- Job: centre a rover's wheel disc and its backing plate on the hub.
- Datum: the hub's flange face, positive outward.
- Hub spigot: 18.96 mm across, from 0 to 4, its end chamfered by 0.3. A screw head 7.6 mm across stands on its end, up to 6.2, and must stay reachable with a key.
- Backing plate: 0 to 3, bore 28 mm.
- Wheel disc: 3 to 11, bore 24 mm.
- Four screws clamp flange, plate and disc together on a 40 mm circle; two of their tips reach 18.
- Shock through the wheel: 275 N radially, shared with the clamped joint.
- Wet grit and knocks from rock.
- It must not work loose when the wheel is on.
- Yearly need: four.

Spigot, plate and disc have to share one centre, which suits a single turned sleeve. I take acetal: it keeps its size when wet and gives a little on a knock.

The bore is 19 mm, a close slide on the spigot. Outside, the sleeve is 23.8 mm for the disc and its collar 27.8 mm for the backing plate, so both slip on with 0.2 mm of play. The collar is 3 mm thick, as thick as the plate. Hub flange and disc therefore trap it when the four screws are tightened, and it needs no fastening of its own.

The chamfers on the spigot's end and at the sleeve's inner end, 0.3 mm each, leave 3.4 mm of contact. If the spigot took the whole shock, the pressure would be 275 / (19 × 3.4) = 4.3 MPa, which is low for acetal.

The sleeve runs on to 15 mm, 4 mm past the disc. It surrounds the end screw's head and leaves the bore open for the key. Both ends are chamfered.

The part in FreeCAD (millimetres):

```python
"""Centre boss. A sleeve on the hub's spigot that centres adapter (the backing plate) and disc.

Z points outward and counts from the middle of the rover's axle: the hub's flange face is at z = 103 (ADAPTER_X).
"""

import FreeCAD as App
import Part
from FreeCAD import Vector

CHAMFER = 0.3
DISC_T = 8
WHEEL_X = 106  # inner face of each disc
ADAPTER_T = 3
ADAPTER_X = WHEEL_X - ADAPTER_T
BOSS_D = 24
BOSS_BORE = 19
BOSS_PROUD = 4
BOSS_PLAY = 0.2
BOSS_END = WHEEL_X + DISC_T + BOSS_PROUD
BOSS_COLLAR_D = 28  # it lies in the adapter's bore, between hub and disc


def cylinder(diameter, z, height):
    return Part.makeCylinder(diameter / 2, height, Vector(0, 0, z))


boss = cylinder(BOSS_D - BOSS_PLAY, ADAPTER_X, BOSS_END - ADAPTER_X)
boss = boss.fuse(cylinder(BOSS_COLLAR_D - BOSS_PLAY, ADAPTER_X, ADAPTER_T))
boss = boss.cut(cylinder(BOSS_BORE, ADAPTER_X - 1, BOSS_END - ADAPTER_X + 2))
boss = boss.removeSplitter()
rims = [e for e in boss.Edges
        if min(abs(e.CenterOfMass.z - ADAPTER_X), abs(e.CenterOfMass.z - BOSS_END)) < 0.001]
boss = boss.makeChamfer(CHAMFER, rims)

result = boss
Part.show(result)
```
